The hollow side of a robot's link has an opening in its flat edge wall, through which a motor's pulley slides out for service, and it needs a removable cover to keep fingers and dirt away from the running belt. Measured from the link's machined inner face, the opening runs from 0 to 60 mm and is 76 mm wide, with an M4 thread 48 mm each side of its centreline at 33 mm. The motor's flange lies on that inner face and overhangs the wall, so nothing may project past the face. The cover carries no load beyond knocks, and we need 100 a year.

A flat plate is enough, since the wall is flat and the only loads are knocks. I cut it by laser from 2 mm 5052-H32 and paint it.

It measures 112 × 64 mm with 5 mm corners. Across the opening that gives 18 mm of overlap on each side, room for the two 4.5 mm screw holes 96 mm apart. In depth it runs from 1 to 65 mm: it overlaps the closed end by 5 mm and stops 1 mm short of the inner face, so it never holds the motor's flange off its seat. The 1 mm slit left there lies under the overhanging flange and is too narrow for a finger.

Two screws keep removal quick.

CAD program (FreeCAD, mm):

```python
"""Belt hatch, built about its middle: it lies on the wall at z = 0, and the link's inner face is at y = 33."""

import FreeCAD as App
import Part
from FreeCAD import Vector

CLEAR = {3: 3.4, 4: 4.5, 5: 5.5, 6: 6.6, 8: 9, 10: 11, 12: 13.5}  # ISO 273
HATCH = (112, 64)
HATCH_SCREWS = [(-48, 0), (48, 0)]


part = Part.makeBox(HATCH[0], HATCH[1], 2, Vector(-HATCH[0] / 2, -HATCH[1] / 2, 0))
part = part.makeFillet(5, [e for e in part.Edges if abs(e.CenterOfMass.z - 1) < 0.01])
part = part.cut([Part.makeCylinder(CLEAR[4] / 2, 2, Vector(x, y, 0)) for x, y in HATCH_SCREWS])

result = part
Part.show(result)
```
